This bracket holds a tray's hinge and its crank motor at a fixed distance. The link pulls the two axes together with up to 1.1 kN, and the motor reacts 25 N m. 3,000 a year, indoors.

Datum: chassis top; x = 0 midway along the hinge; mm. All axes lie along X.
- Hinge shaft: y −180, z 68; 74.4 long, ends tapped M5, held at both.
- Gearmotor (1.1 kg): y −62.5, z 59, hung outside on the −X side. Boss 28 x 2; four M5 on a 42 circle, the first at 64.4° from Y towards Z.
- Crank: turns about the motor's axis from x = −36 inward.
- Home sensor, M8 x 1: y −77.7, z 27.4, on the motor's side, its face within 2 mm of the crank.
- Chassis nuts, M5: (0, −138), (17, −138), (−18, −45), (17, −45), reached from above.

Room: up to z 95, out to y −189, below z 30 only to −185; from y −138 outward, a wheel arch lies beyond x −48. Over the hinge, from y −177 outward, a pocket of the robot's shell hangs down to z 79 between x −41 and −23.

If hinge and motor sat on separate brackets, the chassis between them would flex with every pull of the link. One U of 5 mm 5052 aluminium takes that force within itself. It is laser cut and bent with a 6.5 mm radius. The holes for hinge, motor and sensor are drilled afterwards in one jig, so bending errors don't reach the axes.

The cheeks stand 74.4 apart inside, and the hinge shaft is screwed between them as a tie. The motor's cheek rises round the gearbox to 89 mm. The other carries only the hinge, so it is cut down to a low foot and a nose.

The 25 N m load each motor screw with 25/(4 × 0.021) = 300 N. The crank runs 1.2 mm from the cheek, so these screws are countersunk; 5 mm of metal takes their 3.1 mm heads. The hinge screws are sunk as well. The sensor screws straight into the cheek and sits flush with its inner face.

The model, in CadQuery:

```python
"""Motor bracket. One U for the whole tilt drive: the motor on its rear cheek, the hinge shaft screwed between both."""

import math
import cadquery as cq

BODY_HALF = 202
DECK_Z = 123
PLATE_Z = 22
PLATE_T = 3
PLATE_TOP = PLATE_Z + PLATE_T
CLEAR = {3: 3.4, 4: 4.5, 5: 5.5, 6: 6.6, 8: 8.5}
SUNK = 2.24  # head of an ISO 10642 screw, in diameters
ARM_X, ARM_T = (62, 124), 10
HINGE_Y, HINGE_Z = -180, 93  # z from the floor, with the chassis top at PLATE_TOP; from here the tray swings round the robot's body with a finger's gap of 25 (ISO 13854)
BUSH_FLANGE = 1
TILT = 60  # the tray's lip, which rises at 30 degrees, then falls at 30: a parcel leaves up to a friction of 0.58
THROW, LINK_L, LEVER, LEVER_ANGLE = 23, 97, 49, -85
HUB_R = 8.5
END_PLAY = 0.2
FRAME_X, FRAME_Y, FRAME_T, FRAME_BEND, CHEEK_TOP = sum(ARM_X) / 2, (-176, -37), 5, 6.5, HINGE_Z + HUB_R - PLATE_TOP
FRAME_HALF = (ARM_X[1] - ARM_X[0] + ARM_T) / 2 + BUSH_FLANGE + END_PLAY + FRAME_T
FRAME_BOLTS = [(FRAME_X + x, y) for x, y in ((0, -138), (17, -138), (-18, -45), (17, -45))]  # clear of crank, link and the rod between the tray's arms from above
MOTOR_BOSS = 28
MOTOR_CIRCLE = 42
FLAG_AT = 35
FLAG_ANGLE = 45
SENSOR_D = 8


def polar(r, angle, about=(0, 0)):
    return about[0] + r * math.cos(math.radians(angle)), about[1] + r * math.sin(math.radians(angle))


def outline(corners):
    """A polygon from its corners (u, v) or (u, v, radius)."""
    sketch = cq.Sketch().polygon([c[:2] for c in corners + corners[:1]])
    for u, v, radius in (c for c in corners if len(c) > 2):
        sketch = sketch.reset().vertices(cq.selectors.NearestToPointSelector((u, v, 0))).fillet(radius)
    return sketch.reset()


def channel(half, height, sheet, bend):
    """Section of a bent U whose back lies on v = 0."""
    right = [(half, 0, bend + sheet), (half, height), (half - sheet, height), (half - sheet, sheet, bend)]
    return outline(right + [(-c[0], *c[1:]) for c in right[::-1]])


# the linkage, as (y, z)
CHORD = 2 * LEVER * math.sin(math.radians(TILT / 2))
LINK_ANGLE = LEVER_ANGLE + 90 + TILT / 2 - math.degrees(math.acos((4 * LINK_L * THROW + CHORD ** 2) / (2 * CHORD * (LINK_L + THROW))))
LEVER_PIN = polar(LEVER, LEVER_ANGLE, (HINGE_Y, HINGE_Z))
CRANK_PIN = polar(LINK_L, LINK_ANGLE, LEVER_PIN)
CRANK_AXIS = polar(THROW, LINK_ANGLE, CRANK_PIN)
HOME = polar(-FLAG_AT, LINK_ANGLE + FLAG_ANGLE, CRANK_AXIS)

MOTOR_AT, HOME_AT, HINGE_AT = ((y, z - PLATE_TOP) for y, z in (CRANK_AXIS, HOME, (HINGE_Y, HINGE_Z)))
MOTOR_SCREWS = [polar(MOTOR_CIRCLE / 2, LINK_ANGLE + 45 + 90 * k, MOTOR_AT) for k in range(4)]
FRAME_SINKS = [((s * FRAME_HALF, *HINGE_AT), -s) for s in (1, -1)] + [((FRAME_T - FRAME_HALF, *at), -1) for at in MOTOR_SCREWS]
drilled = True

(out, end), low, round_motor = FRAME_Y, 28, 30
nose = [(HINGE_Y - HUB_R, CHEEK_TOP, HUB_R), (HINGE_Y - HUB_R, CHEEK_TOP - 2 * HUB_R, 10), (out, low - 8, 10)]
cheeks = {-1: [(end, low - 8, 10), (MOTOR_AT[0] + round_motor, low + 8, 10), (MOTOR_AT[0] + round_motor, MOTOR_AT[1] + round_motor + 2, 20), (HINGE_Y + 12, CHEEK_TOP, 30)],
          1: [(end, low, 4), (HINGE_Y + 60, low, 10), (HINGE_Y + 10, CHEEK_TOP, 9)]}
rear, front = (
    cq.Workplane("YZ").placeSketch(outline([(out, -1), (end, -1), *cheeks[side], *nose])).extrude(side * FRAME_HALF)
    for side in (-1, 1)
)
bent = cq.Workplane("XZ").placeSketch(channel(FRAME_HALF, DECK_Z, FRAME_T, FRAME_BEND)).extrude(BODY_HALF)

frame = (
    rear.union(front)
    .intersect(bent)
    .cut(cq.Workplane("YZ").pushPoints([MOTOR_AT]).circle((MOTOR_BOSS + 0.3) / 2).extrude(-FRAME_HALF))
    .copyWorkplane(cq.Workplane("XY", origin=(0, 0, FRAME_T)))
    .pushPoints([(x - FRAME_X, y) for x, y in FRAME_BOLTS])
    .hole(CLEAR[5])
)
if drilled:
    frame = frame.cut(cq.Workplane("YZ").pushPoints([HOME_AT]).circle(SENSOR_D / 2).extrude(-FRAME_HALF))
    for at, way in FRAME_SINKS:
        frame = (
            frame.copyWorkplane(cq.Workplane(cq.Plane(origin=at, xDir=(0, 1, 0), normal=(-way, 0, 0))))
            .pushPoints([(0, 0)])
            .cskHole(CLEAR[5], SUNK * 5, 90, depth=FRAME_T)
        )

result = frame
```
